Design the short column under a navigation scanner on a driverless truck. It stands on a steel arm and carries a round steel plate, 144 mm in diameter and 6.35 thick, on which the scanner sits. The scanner's seat must be 95.2 mm above the arm's top face, so that it looks over the mast.

The scanner weighs 0.9 kg and the plate 0.8. Shocks reach 5 g, and the scanner must not sway. Four M5 screws on a 60 mm radius come through the plate and may stick out a little below it.

The scanner's 7 mm cable leaves downward in the middle. It passes a grommet in the arm, 29 mm over its rim, and should be protected on the way. Both neighbours are weldable mild steel, painted after welding. Indoor use, 300 a year.

A round tube is equally stiff in every direction and hides the cable inside, so it does both jobs with one saw cut at each end. It is S235, 63.5 mm outside with a 3.2 mm wall, welded to the arm below and the plate above.

The length follows from the seat: 95.2 less the plate's 6.35 is 88.9 mm. The ends are cut square, because they set the scanner's level.

The diameter lies between two limits. Inside, 57 mm clears the grommet all round and leaves the cable room to bend. Outside, the tube stays 26 mm from the M5 screws' tips, which leaves space for the weld under the plate.

At 5 g the load is about 83 N on a column not much longer than it is wide, so stress and sway are negligible and a thinner wall would only make welding harder.

The model, in build123d:

```python
"""Lidar tube."""

import math
from build123d import *

T5 = 4.76
T6 = 6.35
LEAD_IN = 0.5
POST_WALL = 0.125 * IN
POST_TOP = 1945
LIDAR_Z = 2045
STAND_TUBE = 2.5 * IN


def revolved(profile, at=Plane.XY, mode=Mode.ADD):
    """The outline [(radius, height), ...] turned about the z axis of the plane."""
    with BuildSketch(Plane(at.origin, x_dir=at.x_dir, z_dir=-at.y_dir)) as section:
        Polygon(*profile, align=None)
    revolve(section.sketch, Axis(at.origin, at.z_dir), mode=mode)


d_in = STAND_TUBE - 2 * POST_WALL
d_out = STAND_TUBE
length = LIDAR_Z - T6 - POST_TOP - T5
broken = None

with BuildPart() as ring:
    revolved([(d_in / 2, 0), (d_out / 2, 0), (d_out / 2, length), (d_in / 2, length)])
    if broken:
        chamfer([e for e in ring.edges().filter_by(GeomType.CIRCLE) if math.isclose(2 * e.radius, broken)], LEAD_IN)

result = ring.part
```
